In a wood stove, combustion air climbs both front corners of the steel firebox, from a hollow sill to a chamber above the door opening. This part makes that passage.

Datum: hearth surface z = 0, stove centreline x = 0, door face y = 0. Right-hand side:

- Floor at z = 0; top plate's underside at z = 450.
- Side wall's inner face at x = 290.65; front plate's inner face at y = 42.76.
- The door opening ends at x = 257; nothing may stand inside that.
- The sill butts against the part at x = 257. Its inside spans y 42.8 to 86.9, z 0 to 81.
- The upper chamber butts there too. Its inside spans y 42.8 to 86.9, z 394 to 450.
- A side duct, x 257 to 290.65, ends against the part at y = 96 and must be closed by it.
- Air area: at least 1,260 mm² throughout.
- Airtight, beside the fire.
- 2,000 a year, two per stove, one on each side.

The side wall and front plate already form two sides of the passage, so the part only has to add the other two. One fold in 3.04 mm S235 sheet does that. It is laser-cut, welded in along its edges and painted afterwards.

The faces at x = 257 and y = 96 follow from the door opening and the side duct. They leave 30.6 × 50.2 mm inside, about 1,540 mm², against the 1,260 asked for.

Air enters and leaves through two openings of 32 × 46 mm, 1,460 mm² each. They span y 50 to 82, so they fall inside both the sill and the upper chamber. Their centres lie 192 mm below and above mid-height. That symmetry lets the same part, turned end for end, serve the other side of the stove, so there is one blank and one bend program.

The model, in OpenSCAD:

```openscad
// Front riser, right-hand side. z = 0 is its mid-height, 225 above the hearth surface.

$fn = 96;

GA11 = 3.04;
PLATE = 4.76;
QUARTER = 6.35;
BOX_X = 297;
BOX_Y = 38;
BOX_H = 450;
WALL = QUARTER;
IN_X = BOX_X - WALL;
IN_FRONT = BOX_Y + PLATE;
MOUTH_X = 257;
RISER_Y = 96;
DAMPER_Y = 66;
eps = 0.01;

function arc(c, r, from, to, n = $fn / 4) =
    [for (i = [0:n]) let (a = from + (to - from) * i / n) c + r * [cos(a), sin(a)]];

module riser() {
    bend = [MOUTH_X + 2 * GA11, RISER_Y - 2 * GA11];
    linear_extrude(BOX_H, center = true)
        polygon(concat(
            [[IN_X, RISER_Y]],
            arc(bend, 2 * GA11, 90, 180),
            [[MOUTH_X, IN_FRONT], [MOUTH_X + GA11, IN_FRONT]],
            arc(bend, GA11, 180, 90),
            [[IN_X, RISER_Y - GA11]]
        ));
}

module windows() {
    for (z = [-1, 1] * (BOX_H - 66) / 2)
        translate([MOUTH_X - eps, DAMPER_Y, z])
            rotate([90, 0, 90])
                linear_extrude(GA11 + 2 * eps)
                    offset(r = 3) offset(delta = -3)
                        square([32, 46], center = true); // in from the sill, out to the upper chamber
}

difference() {
    riser();
    windows();
}
```
